On the end of a slide's body, this part carries the belt's return pulley and lets it be tensioned from outside. Out from the body's end face, up from the mounting face and sideways from the middle: the pulley is 28 mm over its flanges and 22 mm wide with spacers, on a fixed 8 mm shaft, 42 mm long, 15 mm out and 22.2 mm up, which must shift 3 mm either way and has M4 cross threads at 16 mm; the body has M4 threads at 42.5 mm, 10.5 and 33.5 mm up, and 3 mm dowels 5 mm proud at 42.5 mm, 16.5 mm up; a bar over the dust band's end needs M3 threads at 18 mm, 38.5 mm up. The belt pulls up to 700 N toward the body, the table may push outward with 221 N, a cover leaves 47 mm each side, 4 to 42.5 mm of height and 33 mm outward, and 2,000 are made a year.

The pull has to cross from the shaft to the body's edges, so I make a stiff rectangular frame, 93 x 37 mm and 26.7 mm deep, milled from 6061. Every feature is a straight pocket or hole, which needs no casting die.

A window of 22.2 x 30 mm reaches 1 mm above and below the pulley and guides it sideways. Its 4 mm corner radii come nearest, 0.45 mm from the flanges' outer edges. The shaft slides in a slot 8.1 mm wide that opens toward the body, so pulley and shaft go in together. The slot ends 4.7 mm from the outer face, and there two M4 screws draw the shaft outward.

The weakest section is at the window, with 7 mm of metal above and below together. It sees 350 x 26.5/832 = 11 MPa at peak pull.

The frame is pressed onto the body by the belt, and its four screws hold it when the table pushes. One dowel hole is reamed and the other is a slot. All screws are driven from the outer face.

CAD program (FreeCAD, mm):

```python
"""Pulley holder. The idler's shaft slides in a slot that opens toward the body; all screws are driven from the outer face.

x runs toward the body, whose end face lies at x = 37, so outward is -x; y runs from the middle and z up from the mounting face.
"""

import math
import FreeCAD as App
import Part
from FreeCAD import Vector

BODY_X = 37
DOWEL_D = 3
DOWEL_DEPTH = 7
DOWEL_SLOT_L = 4  # the dowel at +y locates in a reamed hole; the one at -y only clocks, in a slot that points at the first
SLIP = 0.02
HOOK_SCREW_Y = 18
HOOK_SCREW_Z = 38.5
HOOK_THREAD = 7
BELT_PITCH = 3
DRIVE_TEETH = 18
IDLER_TEETH = 26
AXIS_Z = 26
IDLER_X = 22
SMALL_BEARING = (8, 19, 6, 11.5)
FRAME_X, FRAME_HALF_W, FRAME_Z = 10.3, 46.5, (5, 42)  # the pulley holder, a frame on the body's end; it is the table's stop there too
FRAME_SCREW_Y, FRAME_SCREW_Z, FRAME_DOWEL_Z = 42.5, (10.5, 33.5), 16.5
IDLER_WINDOW, IDLER_WINDOW_R, IDLER_SHAFT_L, IDLER_SLOT_W = (22.2, 30), 4, 42, 8.1
TENSION_Y, ADJUST = 16, 3  # the idler moves so far each way; 250 N a run take 1.7 of the way from slack
PITCH = {2.5: 0.45, 3: 0.5, 4: 0.7, 6: 1}
CLEARANCE = {2.5: 2.9, 3: 3.4, 4: 4.5}
DRILL_POINT = 140
SIDES = (-1, 1)
OUT = Vector(1, 0, 0)  # along +x, which on this part is toward the body
BACK = Vector(-1, 0, 0)


def slope(degrees):
    return math.tan(math.radians(degrees))


def pitch_radius(teeth):
    return BELT_PITCH * teeth / (2 * math.pi)


FRAME_SCREWS = [(s * FRAME_SCREW_Y, z) for s in SIDES for z in FRAME_SCREW_Z]
IDLER_Z = round(AXIS_Z + pitch_radius(DRIVE_TEETH) - pitch_radius(IDLER_TEETH), 2)  # the upper run lies level


def block(x, y, z):
    return Part.makeBox(x[1] - x[0], y[1] - y[0], z[1] - z[0], Vector(x[0], y[0], z[0]))


def slot(x, y, z, centres, width, depth):
    """A slot along y, centred on (y, z), that runs from x toward +x."""
    a, r = centres / 2, width / 2
    p1, p2 = Vector(x, y - a, z - r), Vector(x, y + a, z - r)
    p3, p4 = Vector(x, y + a, z + r), Vector(x, y - a, z + r)
    wire = Part.Wire([
        Part.LineSegment(p1, p2).toShape(),
        Part.Arc(p2, Vector(x, y + a + r, z), p3).toShape(),
        Part.LineSegment(p3, p4).toShape(),
        Part.Arc(p4, Vector(x, y - a - r, z), p1).toShape(),
    ])
    return Part.Face(wire).extrude(Vector(depth, 0, 0))


def hole(shape, d, depth, mouth, along, point=False):
    shape = shape.cut(Part.makeCylinder(d / 2, depth, mouth, along))
    if point:
        tip = Part.makeCone(d / 2, 0, d / 2 / slope(DRILL_POINT / 2), mouth + along * depth, along)
        shape = shape.cut(tip)
    return shape


def drill_depth(d, thread):
    return thread + 3 * PITCH[d]


def tapped(shape, d, thread, mouth, along):
    """Blind threads, drilled three pitches deeper."""
    shape = hole(shape, d - PITCH[d], drill_depth(d, thread), mouth, along, point=True)
    return hole(shape, d, thread, mouth, along)


def dowel_seats(shape, x, y, z, along):
    """A reamed hole at y, and at -y a slot that takes up the error in the dowels' distance."""
    shape = hole(shape, DOWEL_D, DOWEL_DEPTH, Vector(x, y, z), along, point=True)
    width = DOWEL_D + SLIP
    start = min(x, x + along.x * DOWEL_DEPTH)
    return shape.cut(slot(start, -y, z, DOWEL_SLOT_L - width, width, DOWEL_DEPTH))


IDLER_SLOT_X = IDLER_X - ADJUST - SMALL_BEARING[0] / 2

length = BODY_X - FRAME_X
frame = block((FRAME_X, BODY_X), (-FRAME_HALF_W, FRAME_HALF_W), FRAME_Z)

window_w, window_h = IDLER_WINDOW
window = block(
    (FRAME_X, BODY_X),
    (-window_w / 2, window_w / 2),
    (IDLER_Z - window_h / 2, IDLER_Z + window_h / 2),
)
corners = [e for e in window.Edges if e.BoundBox.XLength > length / 2]
frame = frame.cut(window.makeFillet(IDLER_WINDOW_R, corners))

frame = frame.cut(slot(IDLER_SLOT_X, 0, IDLER_Z, IDLER_SHAFT_L, IDLER_SLOT_W, length))

for y, z in FRAME_SCREWS + [(s * TENSION_Y, IDLER_Z) for s in SIDES]:
    frame = hole(frame, CLEARANCE[4], length, Vector(FRAME_X, y, z), OUT)
frame = dowel_seats(frame, BODY_X, FRAME_SCREW_Y, FRAME_DOWEL_Z, BACK)
for s in SIDES:
    frame = tapped(frame, 3, HOOK_THREAD, Vector(FRAME_X, s * HOOK_SCREW_Y, HOOK_SCREW_Z), OUT)

result = frame.removeSplitter()
Part.show(result)
```
